- Trips the two end sensors of a slow loader carriage. One per machine, 20 a year.
- Datum: the middle of the carriage plate's upper edge, at its front face. The plate is 10 mm thick and has two M4 threads in that edge, at x = ±8, 5 mm behind the face.
- Sensors: inductive, 3 mm range on steel, sensing downward. Their undersides are 3.5 mm above the edge, and they lie 19 to 29 mm in front of the face. A beam stands behind them at 29 mm.
- With the carriage at its right stop, the right sensor's middle is at x = 0. At the left stop, the left sensor's middle is at x = −28.
- Each sensor must switch just before its stop, with some adjustment.
- 15 mm/s, indoors.

Inductive sensors reach farthest on steel, so the flag is galvanised sheet. At 2 mm thick, lying on the plate's edge, it passes 1.5 mm below the sensors, half of their range.

Its length does the timing. The blade runs from x = −32 to +1, so its leading edge is 1 mm past the right sensor's middle at the right stop, and 4 mm past the left one's at the left stop. One blade serves both ends. It reaches 27 mm forward, under 8 of the sensor's 10 mm, and stays 2 mm off the beam.

The foot behind it covers the plate's 10 mm and extends to x = 17 for the second screw. Both holes are slots, 10.5 × 4.5 mm, which let the flag shift 3 mm each way. That moves both switching points together, so a gain at one end is a loss at the other. With a blade from x = −29, and so 1 mm in hand at each end, only 1 mm of the shift is of use: at the slots' ends one edge stops 2 mm short of its sensor's middle, and the carriage can run into that stop unsensed. So the blade's left edge stands 3 mm further out, at −32. The loader then halts 4 mm before its left stop, where it is only withdrawn, and the left sensor still switches with the flag 3 mm to the right. That leaves the flag to be set by the right stop alone, so that the right sensor switches 1 mm before it. With the sensors in their places, more than 1 mm to the left still leaves the right one unswitched, and 3 mm to the right halts the loader 4 mm early, where the furnace's door only touches the tube and isn't pressed shut.

It is flat: laser cut and tumbled, with no fold.

The model, in FreeCAD:

```python
"""Limit flag."""

import FreeCAD as App
import Part
from FreeCAD import Vector

SIDES = (-1, 1)
PLATE = 2
CLEAR = {3: 3.4, 4: 4.5, 5: 5.5, 6: 6.6, 8: 9, 10: 11}
RAIL_BED = 1
BLOCK_H = 30
CARRIAGE_T = 10
FLAG_L, FLAG_LEAD, FLAG_SET = 30, 1, 3  # the flag's right edge passes its sensor's middle 1 before the stop; the slots give 3 each way, and the left edge stands out by as much more, so that its sensor switches at any setting; past 1 to the left, the right one no longer does
FLAG_HOLES = [(side * 8, CARRIAGE_T / 2) for side in SIDES]


def block(x0, x1, y0, y1, z0, z1):
    return Part.makeBox(x1 - x0, y1 - y0, z1 - z0, Vector(x0, y0, z0))


def slot(length, width, start, end, at):
    x, y = at
    r = width / 2
    c = length / 2 - r
    outline = Part.Wire([
        Part.LineSegment(Vector(x - c, y - r, start), Vector(x + c, y - r, start)).toShape(),
        Part.Arc(Vector(x + c, y - r, start), Vector(x + c + r, y, start), Vector(x + c, y + r, start)).toShape(),
        Part.LineSegment(Vector(x + c, y + r, start), Vector(x - c, y + r, start)).toShape(),
        Part.Arc(Vector(x - c, y + r, start), Vector(x - c - r, y, start), Vector(x - c, y - r, start)).toShape(),
    ])
    return Part.Face(outline).extrude(Vector(0, 0, end - start))


def make_limit_flag():
    left = FLAG_LEAD - FLAG_L - FLAG_SET
    flag = block(left, FLAG_LEAD, 2 + RAIL_BED - BLOCK_H, 0, 0, PLATE)
    flag = flag.fuse(block(left, 17, 0, CARRIAGE_T, 0, PLATE)).removeSplitter()
    for at in FLAG_HOLES:
        flag = flag.cut(slot(CLEAR[4] + 2 * FLAG_SET, CLEAR[4], 0, PLATE, at))
    return flag


result = make_limit_flag()
Part.show(result)
```
